This lid closes the top of a hollow cable bracket on a robot's base and carries the swivel fitting of a 47 mm conduit, which tugs sideways as the arm swings through ±132°. Take the fitting's axis as datum. The bracket's flat rim is 84 mm wide outside and 70 mm inside; it starts 45 mm behind the axis and ends in an arc of 130 mm radius, 44 mm in front. Another lid begins at the rear edge. M3 threads, 6 mm deep, lie 38 mm behind and 29 mm in front of the axis, 38.5 mm to each side. The fitting has an M50x1.5 thread 12 mm long and a nut 55 mm across flats and 5 mm high. Indoors; 2,000 a year.

Unlike a plain cover, this lid is loaded by the conduit, so I die cast it in A380 with 3 mm walls. At 2,000 a year the small die is justified.

The fitting needs a flat seat, so a 72 mm boss rises to 10 mm above the rim. Under it a 66 mm pocket leaves a 3 mm wall to clamp and clears the nut, which is 63.5 mm over its corners. Wall and nut take 8 mm of the 12 mm thread. The hole is about 51 mm, a free fit for M50.

Round the boss the skin is crowned, 9.5 mm high along the middle and 6 mm at the sides. The screws sit in corner notches on 3 mm ledges. The outer walls lean 3° for the die, and the rear edge stops 0.5 mm short to leave a gap to the next lid.

The model, in CadQuery:

```python
"""Bracket top lid."""

import math
import cadquery as cq

CLEAR = {3: 3.4, 4: 4.5, 5: 5.5, 6: 6.6, 8: 9, 10: 11}
BRACKET_RIM = [(52, 668), (-45, 668), (-174, 558), (-182, 326)]  # x from the fitting's axis and height above the floor, along the bracket's open side; the lid uses only the second x, where the flat rim starts
BRACKET_HALF = (42, 41, 16)
BRACKET_NOSE = 44
NOSE_R = 130
LID_H = 10
LID_CROWN = 4
LID_SCREW_Y = 38.5
LID_GAP = 1
TOP_LID_SCREWS = [(x, y) for x in (-38, 29) for y in (-LID_SCREW_Y, LID_SCREW_Y)]
TOP_LID_BOSS, TOP_LID_WALL, TOP_LID_ROOM = 72, 3, 66
TRAY_DRAFT, TRAY_EDGE, TRAY_CORNER, TRAY_LEDGE = 3, 1.5, 5, 3
TRAY_INSIDE = 0.8
FITTING_THREAD = 50


def crown_of(height, rise, half):
    """A barrel along x that falls by rise at half from the middle."""
    radius = (half ** 2 + rise ** 2) / (2 * rise)
    return cq.Workplane("YZ", origin=(-200, 0, height - radius)).circle(radius).extrude(400)


def outline_of(inset):
    """The lid's outline, moved inwards by inset."""
    half, rear = BRACKET_HALF[0] - inset, BRACKET_RIM[1][0] + LID_GAP / 2 + inset
    nose, nose_r = BRACKET_NOSE - inset, NOSE_R - inset
    corner = nose - nose_r + math.sqrt(nose_r ** 2 - half ** 2)
    return (
        cq.Sketch()
        .segment((corner, half), (rear, half))
        .segment((rear, half), (rear, -half))
        .segment((rear, -half), (corner, -half))
        .arc((corner, -half), (nose, 0), (corner, half))
        .assemble()
        .vertices()
        .fillet(TRAY_CORNER - 1)
    )


def crowned(height, rise, inset, edge):
    """A drafted block under the crown, with its top edge rounded."""
    return (
        cq.Workplane("XY")
        .placeSketch(outline_of(inset))
        .extrude(height + 1, taper=TRAY_DRAFT)
        .intersect(crown_of(height - inset, rise, BRACKET_HALF[0]))
        .faces(">Z")
        .edges()
        .fillet(edge)
    )


def notches(screws, reach, z, depth, taper):
    """Drafted notches around the screws, open towards the lid's corners."""
    centres = [
        (x + math.copysign(20 - reach, x), y + math.copysign(20 - reach, y))
        for x, y in screws
    ]
    notch = cq.Sketch().rect(40, 40).vertices().fillet(reach)
    return (
        cq.Workplane("XY", origin=(0, 0, z))
        .pushPoints(centres)
        .placeSketch(notch)
        .extrude(depth, taper=taper)
    )


def tray(height, rise, screws, size, wall):
    """Skin and room of a shallow crowned lid whose screws sit in notches at its corners."""
    reach = size + 0.4
    holes = cq.Workplane("XY").pushPoints(screws).circle(CLEAR[size] / 2).extrude(height)
    skin = (
        crowned(height, rise, 0, TRAY_EDGE)
        .cut(notches(screws, reach, TRAY_LEDGE, height, -TRAY_DRAFT))
        .cut(holes)
    )
    room = crowned(height, rise, wall, TRAY_INSIDE).cut(
        notches(screws, reach + wall, height + 1, -height - 2, TRAY_DRAFT)
    )
    return skin, room


def top_lid_bodies():
    shell, hollow = tray(LID_H - 0.5, LID_CROWN - 0.5, TOP_LID_SCREWS, 3, TOP_LID_WALL)
    skin = (
        shell
        .union(cq.Solid.makeCone(TOP_LID_BOSS / 2 + 0.5, TOP_LID_BOSS / 2, LID_H))
        .cut(cq.Solid.makeCone(FITTING_THREAD / 2, FITTING_THREAD / 2 + 0.6, LID_H))
    )
    room = hollow.union(
        cq.Solid.makeCone(TOP_LID_ROOM / 2 + 0.5, TOP_LID_ROOM / 2, LID_H - TOP_LID_WALL)
    )
    return skin, room


skin, room = top_lid_bodies()
result = skin.cut(room)
```
